To free the glass for cleaning, the user hooks a finger in a ring on top of the lantern and pulls the chimney up, with 30 N at most. The ring pivots in two saddles on the cap, each 4.4 mm wide with a 2.2 mm square opening, centred 5.8 mm to either side of the middle; the pivot line lies 1.1 mm above the cap, which is flat to 18 mm radius and 68 mm across in all, and the ring must fold down to both sides within that width. It lives outdoors, and 100,000 are needed a year.

A wire former makes this in one cycle from 2 mm mild steel wire, which leaves 0.1 mm all round in the saddles. Zinc plating follows.

The ring is open at the bottom. Its two ends run inward through the saddles and then turn up, so the ring cannot spread and slip out.

From the pivots the sides widen to about 26 mm inside, and the top is a shallow arch 23 mm above the pivot line. That leaves about 15 mm above the upturned ends for a finger, and the folded ring stays within the cap.

Half the pull, 15 N, acts 8.3 mm from the saddle's middle where the ring is widest. The stress there is 15 × 8.3 / 0.785 = about 160 MPa, below the 235 MPa at which even undrawn mild steel yields.

The model, in CadQuery:

```python
"""Pull ring."""

import math

import cadquery as cq


def both_sides(rows):
    """Rows that run toward x = 0, followed by their mirror image."""
    return rows + [(-x, *rest) for x, *rest in rows[::-1] if x]


RING_WIRE = 2
RING = both_sides([(2, 6, 0), (2, 0, 2), (9.6, 0, 2), (16.8, 19, 8), (0, 23, 33)])  # x, z, bend radius


def bent(rows):
    """Straights and arcs through the rows."""
    points = [cq.Vector(x, z) for x, z, _ in rows]
    path = cq.Workplane("XZ").moveTo(points[0].x, points[0].y)
    for before, corner, after, row in zip(points, points[1:], points[2:], rows[1:]):
        back = (before - corner).normalized()
        ahead = (after - corner).normalized()
        setback = row[2] / math.tan(back.getAngle(ahead) / 2)
        start = corner + back * setback
        end = corner + ahead * setback
        path = path.lineTo(start.x, start.y).tangentArcPoint((end.x, end.y), relative=False)
    return path.lineTo(points[-1].x, points[-1].y).wire()


rows = RING
d = RING_WIRE

result = (
    cq.Workplane("XY", origin=(rows[0][0], 0, rows[0][1]))
    .circle(d / 2)
    .sweep(bent(rows))
)
```
